A short shaft passes the drive across a robot's wrist, from a mitre gear at one end to a spur gear at the other. All positions are from the mitre gear's apex:

- mitre gear, bore 15, hub from 18 to 33 mm
- 1 mm shim, then a 6002 bearing (15 × 32 × 9) from 34 to 43 mm
- second 6002 from 89 to 98 mm, then a 1 mm shim
- spur gear, bore 15, from 99 to 113 mm

Both gears have keyways for 5 × 5 × 12 mm keys. The housing's bore between the bearings is 28 mm. Another mitre gear turns at right angles at the apex, so keep the front end short.

The shaft carries up to 9.6 N m, reversing, at 3,500 rpm, in grease. Both gears come off for service. Each robot has two, so 300 a year.

Both gears overhang their bearings and must come off, so the shaft is thickest in the middle and everything is stacked from the ends. It is turned from ground C45 bar: 18 mm from 43 to 89 mm, 15 mm outside that. The two shoulders set the bearings' distance, and a circlip beyond each gear holds gear, shim and bearing ring together.

The ends stand only 2.5 mm past the gears, which makes the shaft 100 mm long and keeps it clear of the other mitre gear.

Torsion in the 15 mm ends is 9.6 N m / 663 mm³ = 14 MPa before the key seat is counted. The key is loaded harder: 9.6 / 0.0075 = 1,280 N on 7 × 2 mm of flank, about 90 MPa. C45 bears that without hardening. The key seats are 3 mm deep and centred under their gears, at 25.5 and 106 mm.

CAD program (OpenSCAD, mm):

```openscad
// Cross shaft.

$fn = 96;

BEARING_WIDTH = 9;  // 6002
CIRCLIP_FLOOR = 14.3;  // DIN 471: groove, thickness
CIRCLIP_THICKNESS = 1;
KEY_WIDTH = 5;  // DIN 6885; seat: the depth in the shaft
KEY_SEAT = 3;
KEY_LENGTH = 12;
SHAFT_D = 15;
MIDDLE_D = 18;
MITRE_HUB = [18, 33];
SLEEVE_SPAN = [34, 98];
SPUR_SPAN = [99, 113];
END = 2.5;  // from a circlip's face to the end of the shaft
CHAMFER = 0.5;

CROSS_BEARINGS = [SLEEVE_SPAN[0], SLEEVE_SPAN[1] - BEARING_WIDTH];
CROSS_KEYS = [(MITRE_HUB[0] + MITRE_HUB[1]) / 2, (SPUR_SPAN[0] + SPUR_SPAN[1]) / 2];

module slot(a, b, width) {
    hull()
        for (p = [a, b])
            translate(p) circle(d = width);
}

module key_seat(d, middle) {
    half = (KEY_LENGTH - KEY_WIDTH) / 2;
    rotate([90, 0, 90])
        translate([0, 0, d / 2 - KEY_SEAT])
            linear_extrude(KEY_SEAT + 1)
                slot([0, middle - half], [0, middle + half], KEY_WIDTH);
}

// The edges of circlip grooves and of the two low shoulders stay sharp.
module cross_shaft() {
    r = SHAFT_D / 2;
    floor_r = CIRCLIP_FLOOR / 2;
    groove = CIRCLIP_THICKNESS + 0.1;
    bottom = MITRE_HUB[0] - END;
    top = SPUR_SPAN[1] + END;
    shoulders = [CROSS_BEARINGS[0] + BEARING_WIDTH, CROSS_BEARINGS[1]];

    rotate_extrude()
        polygon([
            [0, bottom],
            [r - CHAMFER, bottom],
            [r, bottom + CHAMFER],
            [r, MITRE_HUB[0] - groove],
            [floor_r, MITRE_HUB[0] - groove],
            [floor_r, MITRE_HUB[0]],
            [r, MITRE_HUB[0]],
            [r, shoulders[0]],
            [MIDDLE_D / 2, shoulders[0]],
            [MIDDLE_D / 2, shoulders[1]],
            [r, shoulders[1]],
            [r, SPUR_SPAN[1]],
            [floor_r, SPUR_SPAN[1]],
            [floor_r, SPUR_SPAN[1] + groove],
            [r, SPUR_SPAN[1] + groove],
            [r, top - CHAMFER],
            [r - CHAMFER, top],
            [0, top]
        ]);
}

difference() {
    cross_shaft();
    for (z = CROSS_KEYS)
        key_seat(SHAFT_D, z);
}
```
